- Tyre for a radio-controlled toy that turns by scrubbing its wheels sideways on smooth indoor floors.
- Datum: the wheel's middle, which runs 28 mm above the floor.
- Rim: two seats 31 mm across, one on each side of a raised band 33.6 mm across and 18 mm wide. The rim is 23.6 mm wide overall.
- The next wheel's axle is 80 mm away.
- Room: up to 20 mm outward from the wheel's middle, and 16 mm inward, where the front wheels run past the ends of the bumper's links.
- Load: 1.7 N of weight. The floor can pass on up to 0.048 N m before the tyre slips.
- A child pulls it over the rim by hand, without glue.
- Needed: 200,000 a year.

Grip and a stretch fit both want a soft material. TPE runs in ordinary injection moulds and needs no curing.

The axle height sets the diameter at 56 mm, which leaves 24 mm to the next tyre. It is 26 mm wide. The tyre is hollow, with 2.7 mm of wall under the crown, to save material and let it give. Two beads drop on either side of the rim's band, which keeps them from walking sideways. Their bore is 30.6 mm, so the rim stretches them by 1.3 %; whether that holds the full torque is to be tested.

Each side has 14 long and 14 short cross grooves that run out from a 1.4 mm middle rib, beside which they are about 1.2 mm deep. At least 1.3 mm of wall stays under them. Their floors fall toward the sides, so the two outer mould halves draw straight off. The hollow is an undercut, so the tyre is blown up and stripped off its core.

The part in build123d (millimetres):

```python
"""Tyre."""

from build123d import *

U = 8  # pitch of studs and holes


def fitted(part, studs=(), seats=(), pins=()):
    """Notes on a piece where its studs or axle ends, its seats and its snap pins lie."""
    part.studs, part.seats, part.pins = list(studs), list(seats), list(pins)
    return part


TYRE_D, TYRE_W, TYRE_WALL, CROWN = 56, 26, 2.7, 3.2
SIDEWALL, TYRE_STRETCH = 21, 0.2  # radius at which it is widest; how far the rim stretches its beads
TREADS, TREAD_DEPTH, TREAD_W, SIPE_W, TREAD_RIB = 14, 1.4, 4.4, 2.4, 1.4  # long and short grooves take turns on each side of a middle rib
RIM_D = 31
RIM_W = 23.6


def tyre_section(sunk):
    """The tyre's outer form, so much further in."""
    r, w, bore = TYRE_D / 2 - sunk, TYRE_W / 2 - sunk, RIM_D / 2 - TYRE_STRETCH - sunk / 4
    shoulder, widest, bead = (r - CROWN + sunk / 3, w - 1), (SIDEWALL, w), (bore, RIM_W / 2 - sunk)
    with BuildPart() as form:
        with BuildSketch(Plane.XZ):
            with BuildLine():
                ThreePointArc((shoulder[0], -shoulder[1]), (r, 0), shoulder)
                for side in (1, -1):
                    Polyline(*[(x, side * z) for x, z in (shoulder, widest, (SIDEWALL - 2, w), bead)])
                Line(bead, (bore, -bead[1]))
            make_face()
        revolve(axis=Axis.Z)
    return form.part


def tread_groove(width, floor):
    """A cross groove from the middle rib outward; its floor falls toward the side, so that it leaves the mould."""
    with BuildPart() as groove:
        with BuildSketch(Plane.YZ.offset(SIDEWALL)):
            with Locations((0, (TYRE_W + TREAD_RIB) / 2)):
                SlotOverall(TYRE_W, width, rotation=90)
        extrude(amount=U)
        with BuildSketch(Plane.XZ):
            Polygon((0, 0), *floor, (floor[-1][0], 2 * TYRE_W), (0, 2 * TYRE_W), align=None)
        extrude(amount=U, both=True, mode=Mode.SUBTRACT)
    return groove.part


r, w = TYRE_D / 2 - TREAD_DEPTH, TYRE_W / 2
long = tread_groove(TREAD_W, [(r + 0.2, 0), (r - 0.7, w / 2), (r - CROWN + 0.4, w - 1.5), (SIDEWALL + 0.4, w + 0.3)])
short = tread_groove(SIPE_W, [(r + 0.2, 0), (r - 0.3, w)])
with BuildPart() as tyre:
    add(tyre_section(0))
    add(tyre_section(TYRE_WALL), mode=Mode.SUBTRACT)
    for groove, stagger in ((long, 0.25), (short, 0.75)):  # a long groove faces a short one across the rib
        with Locations(*[Rot(Z=((k + stagger) * 360 + flip) / TREADS) * Rot(X=flip) for k in range(TREADS) for flip in (0, 180)]):
            add(groove, mode=Mode.SUBTRACT)

result = fitted(tyre.part)
```
